When power fails, a levitated pump rotor of 2 kg drops at up to 50,000 rpm into dry ball bearings. At the upper end a pin on the rotor enters the bearing. Heights are from the floor of the well in the rotor's shaft.

- Shaft: aluminium, with an 8 mm bore going down from the well's floor. The bore's lower end is closed, and its gas must escape past or through the pin.
- Bearing: fixed, 8 mm bore, from height 5.5 to 10.5 mm.
- Bearing holder: its lower end is at height 3 mm; inside, a 12 mm bore closes at 14 mm.
- In a 0.5 g jolt the floating rotor moves 0.125 mm sideways and must not touch. The next part to rub would do so at 0.35 mm.
- Rotor temperature up to 120 °C, in vacuum, no lubricant.
- 400 a year.

The pin is struck and rubbed by a dry bearing ring that has to be spun up from rest, so it needs a hard surface. I turn it from 420 stainless, harden it and grind both diameters.

The catching end is 7.7 mm across. That leaves 0.15 mm all round in the bearing: more than the 0.125 mm of a jolt, and well under the 0.35 mm at which something else rubs. It reaches 11.5 mm high, so its full diameter extends past the bearing before the end chamfer begins.

The lower 12 mm is 8.025 mm across, shrunk into the shaft. At 120 °C aluminium outgrows steel by 8 × 13e-6 × 100 = 0.010 mm, and 0.015 mm of grip remains. An 11 mm collar, 1.5 mm thick, sets the depth and stays 1.5 mm below the bearing's holder.

A 2.5 mm hole right through lets gas out of the shaft's closed bore.

The model, in CadQuery:

```python
"""Touchdown pin."""

import cadquery as cq

PRESS = 0.025
EDGE = 0.5
PIN_D = 8
PIN_L = 12
PIN_H = 11.5
PIN_COLLAR_D = 11
PIN_COLLAR_T = 1.5
TOP_BEARING = (8, 16, 5)
CATCH_GAP = 0.15
BREATHER_D = 2.5

stock = 0

seat, journal = PIN_D + PRESS + stock, TOP_BEARING[0] - 2 * CATCH_GAP + stock
pin = (
    cq.Workplane("XY")
    .circle(seat / 2)
    .extrude(-PIN_L)
    .faces(">Z")
    .workplane()
    .circle(PIN_COLLAR_D / 2)
    .extrude(PIN_COLLAR_T)
    .faces(">Z")
    .workplane()
    .circle(journal / 2)
    .extrude(PIN_H - PIN_COLLAR_T)
    .faces("<Z or >Z")
    .edges()
    .chamfer(EDGE)
    .faces(">Z")
    .workplane()
    .hole(BREATHER_D)
)

result = pin
```
